Wanted: a removable roof that keeps drips off the wafers in a cassette and lets the operator look in. Positions are from the cassette's centreline and front edge.

- It slides in from the rear along two facing aluminium grooves, 10 mm high, with bottoms 335.4 mm apart. Their ledges are 313.4 mm apart and end 312 mm back. The cassette is 340 mm deep.
- The wafer below is 300 mm across, centred 170.5 mm back.
- At the right front, a retainer sweeps a circle of 46.5 mm radius about a point 167.7 mm right and 28 mm back. It crosses the roof's level and must pass freely.
- Two M3 screws press down from above, finger-tight: one 164.7 mm left and 21 mm back, one 164.7 mm right and 98 mm back. They must also stop the roof sliding out.
- Room air at 15 to 30 °C, washing in water at 60 °C, no alcohol.
- 600 a year.

Clear acrylic answers the view, and without alcohol it should not craze. At 4 mm thick it sags about 0.4 mm under its own weight across the 313 mm between ledges; 2 mm sheet would sag about 1.5 mm.

The sheet is 334.2 mm wide, leaving 0.6 mm a side. Warming by 40 °C, it outgrows the aluminium by roughly 0.6 mm in total, so it cannot jam.

A corner is cut away from 119 mm right of centre and back to 80 mm. The retainer reaches in to 121.2 mm, which leaves 2.2 mm. The cut stops only 0.3 mm outside the rim of a centred wafer. Its inner corner has a 2 mm radius, because a sharp one would start a crack.

The outline is laser-cut from cast sheet, which leaves a clear edge and needs no tool. Two recesses, 5 mm wide and 1 mm deep, are then milled. The screw tips sit in them and keep the sheet from sliding.

The part in CadQuery (millimetres):

```python
"""Top cover."""

import cadquery as cq

WIDTH = 342.4
HALF = WIDTH / 2
GROOVE_INSET = 3.5
EDGE_INSET = 6.5  # line of the two screws, in from the cassette's sides
COVER_T, COVER_FRONT, COVER_REAR, COVER_PLAY = 4, 3, 336, 0.6  # play a side: acrylic grows in a warm wash
COVER_HALF = HALF - GROOVE_INSET - COVER_PLAY
CUTOUT_X, CUTOUT_Y, COVER_CHAMFER, COVER_R = 119, 80, 7, 2
KEEPER_Y = {-1: 21, 1: 98}  # left and right
RECESS_W = 5
RECESS_H = 1

cover = (
    cq.Workplane("XY")
    .polyline([(-COVER_HALF, COVER_FRONT), (CUTOUT_X, COVER_FRONT), (CUTOUT_X, CUTOUT_Y), (COVER_HALF, CUTOUT_Y),
               (COVER_HALF, COVER_REAR), (-COVER_HALF, COVER_REAR)])
    .close()
    .extrude(COVER_T)
    .edges("|Z and (not <Y)").fillet(COVER_R)
    .edges("|Z and <Y").chamfer(COVER_CHAMFER)
)

# recesses for the keeper screws
recesses = (
    cq.Workplane("XY", origin=(0, 0, COVER_T))
    .pushPoints([(side * HALF, y) for side, y in KEEPER_Y.items()])
    .slot2D(2 * EDGE_INSET + RECESS_W, RECESS_W)
    .extrude(-RECESS_H)
)

result = cover.cut(recesses)
```
